- Turns a snap rotor's throw into the contact carrier's stroke: 56° clockwise must push it 5.4 mm back, and turning back must pull it forward. The contacts touch after 4.3 mm; the springs then push the carrier forward with up to 60 N.
- Datum: the rear face of a nylon deck, and the axis. Angles count anticlockwise, seen from the front, from the carrier's right-hand lugs.
- Deck: 1.9 mm thick, with a 10.2 mm hole. Stops under it, 2.8 mm high and 7.2 to 10.2 mm out, start at 132° and end at 41°, with an opposite pair.
- Nylon carrier: on each side, two lugs rounded to 3.6 mm leave 4.2 mm between them, 4.3 to 8.5 mm back when open. They span 7.3 to 10.8 mm from the axis.
- Rotor: turns 88°. Two dogs, 110° apart, bore 5.4 mm, lie in front of the deck, centred at 90° and 270° when open.
- Base ledges 14.1 mm back can take pull.
- Welded contact, 4 Nm at the handle: 4 / (12 mm × sin 30°) × 6.5 mm = 4.3 Nm.
- 60,000 a year.

The rotor turns and the carrier slides, so I join them with two opposite helical flanges on a 14 mm drum. Carrier and deck are nylon; glass-filled PBT is an unlike plastic to rub on them.

The flange's rear face drives 4.6 mm in 32°, then the last 0.8 mm in 11°, half as steep, where the contact springs resist. A level part follows, so the springs cannot turn the cam back.

The front face pulls the contacts open. The flange is 3.9 mm thick where level, but thinner on the slope, where the full thickness would jam between the rounded lugs.

A 12 mm collar bears under the deck: 60 N on 31 mm² is under 2 MPa. Two lugs meet the deck's stops 56° apart.

In front, two wings of 76.5° lie between the rotor's dogs, so the rotor turns about 32° before it moves the cam. A weld at 4.3 Nm puts about 90 MPa on their faces, to be tested.

Flanges and stop lugs occupy different angles, so the mould can open along the axis without slides. Behind the stop lugs only the mould's rear half can form the drum. With the draft of the rest, the drum would widen there by 0.12 mm a side toward the rear and catch, so behind the lugs it narrows instead, from 13.7 mm across at the lugs to 13.5 mm at the rear.

The part in CadQuery (millimetres):

```python
"""Cam."""

import cadquery as cq
from math import cos, radians, sin, tan

DRAFT = 0.6
RIB = 2
PLAY, FIT = 0.2, 0.1
RIM_Z = 46
DECK_T = 1.9
STRIP_T = 3.2
PAD_Z = 8
PAD_TOP = PAD_Z + STRIP_T
TIP_T = 1
GAP = 4.3
WIPE = 1.1
STROKE = GAP + WIPE
BRIDGE_Z = PAD_TOP + 2 * TIP_T + GAP
CONTACT_SPRING = (0.8, 6.4, 3.5, 9.4, 7.6)
WINDOW_L = STRIP_T + CONTACT_SPRING[4]
BAR_T = 3.5
LUG_RISE = STROKE + 0.3
BAR_Z = BRIDGE_Z + WINDOW_L
RAMP = [(-14, 0), (9, 0), (41, GAP + 0.3), (52, STROKE), (90, STROKE)]  # angle, stroke: off, approach, wipe, on
PULL_RAMP = [(-20, 0), (-2.5, 0), (35, STROKE), (95, STROKE)]  # the flange's front face, which pulls the contacts apart
DRUM_R, DRUM_L, FLANGE_R, FLANGE_T = 7, RIM_Z - BAR_Z - BAR_T - LUG_RISE + STROKE, 10.5, 3.9
CAM_THROW = 56
CAM_JOURNAL = 10
THRUST_D = 12
STOP_R = 10.2
STOP_AT = 97
STOP_ARC = 35
STOP_H = 2.8
HEEL_D = 13.5  # the drum's rear end, behind the stop lugs
ROTOR_THROW = 88
DOG_GAP = 110
DOG_H = 3
CENTRE_D = 5


def polar(r, angle):
    return r * cos(radians(angle)), r * sin(radians(angle))


def post(d, z0, z1, draft=0):
    """A round boss or hole, d across at z0 and narrowing toward z1."""
    height = z1 - z0
    if draft:
        top_r = d / 2 - height * tan(radians(draft))
        return cq.Workplane(obj=cq.Solid.makeCone(d / 2, top_r, height, cq.Vector(0, 0, z0)))
    return cq.Workplane("XY", origin=(0, 0, z0)).circle(d / 2).extrude(height)


def dogs(r, start, arc, bore, z, height):
    """Two opposite dogs of a clutch."""
    middle, end = start + arc / 2, start + arc
    dog = (
        cq.Workplane("XY", origin=(0, 0, z))
        .moveTo(*polar(bore / 2, start))
        .lineTo(*polar(r, start))
        .threePointArc(polar(r, middle), polar(r, end))
        .lineTo(*polar(bore / 2, end))
        .threePointArc(polar(bore / 2, middle), polar(bore / 2, start))
        .close()
        .extrude(height)
    )
    return dog.union(dog.rotate((0, 0, 0), (0, 0, 1), 180))


def cam_flange(inner, outer, low, high, ramp=RAMP):
    """Helical ramps and dwells; low and high count from the flange's rear face."""
    flange = cq.Workplane("XY")
    for (start, before), (end, after) in zip(ramp, ramp[1:]):
        rear = STROKE - after - DRUM_L
        profile = cq.Workplane("XZ").moveTo(inner, rear + low).rect(outer - inner, high - low, centered=False)
        if after > before:
            helix = cq.Wire.makeHelix(
                (after - before) * 360 / (end - start),
                after - before,
                inner,
                center=cq.Vector(0, 0, rear),
                lefthand=True,
            )
            piece = profile.sweep(helix, isFrenet=True)
        else:
            piece = profile.revolve(end - start, (0, 0, 0), (0, -1, 0))
        flange = flange.union(piece.rotate((0, 0, 0), (0, 0, 1), end))
    return flange.union(flange.rotate((0, 0, 0), (0, 0, 1), 180))


bore = DRUM_R - RIB
flanges = cam_flange(bore - 0.5, FLANGE_R, 0, FLANGE_T + 1).cut(
    cam_flange(bore - 1, FLANGE_R + 1, FLANGE_T, 2 * FLANGE_T, PULL_RAMP)
)

# behind the stop lugs the mould's rear half forms the drum, so there it narrows toward the rear
relief = dogs(FLANGE_R, STOP_AT, STOP_ARC, 2 * bore, -DRUM_L, DRUM_L - STOP_H).cut(
    post(HEEL_D, -DRUM_L, -STOP_H, -DRAFT)
)

cam = (
    post(2 * DRUM_R, -DRUM_L, -PLAY, DRAFT)
    .cut(relief)
    .cut(cam_flange(bore - 0.5, FLANGE_R, -STROKE - 1, 1))
    .union(flanges)
)
# stop lugs
cam = cam.union(dogs(STOP_R, STOP_AT, STOP_ARC, 2 * bore, -STOP_H, STOP_H - PLAY))
cam = cam.union(post(THRUST_D, -PLAY, 0))  # bears under the deck
cam = cam.union(post(CAM_JOURNAL, 0, DECK_T))
# wings by which the rotor throws it and then holds it on its stop
wings = dogs(
    CAM_JOURNAL / 2 - FIT,
    1 - DOG_GAP / 2,
    DOG_GAP - ROTOR_THROW + CAM_THROW - 1.5,
    CENTRE_D / 2,
    DECK_T,
    DOG_H,
).union(post(CENTRE_D, DECK_T, DECK_T + DOG_H))
cam = cam.union(wings)
cam = cam.cut(post(2 * bore, -DRUM_L - 1, -STOP_H + PLAY, 1))
cam = cam.cut(post(CENTRE_D, -STOP_H, 0))

result = cam
```
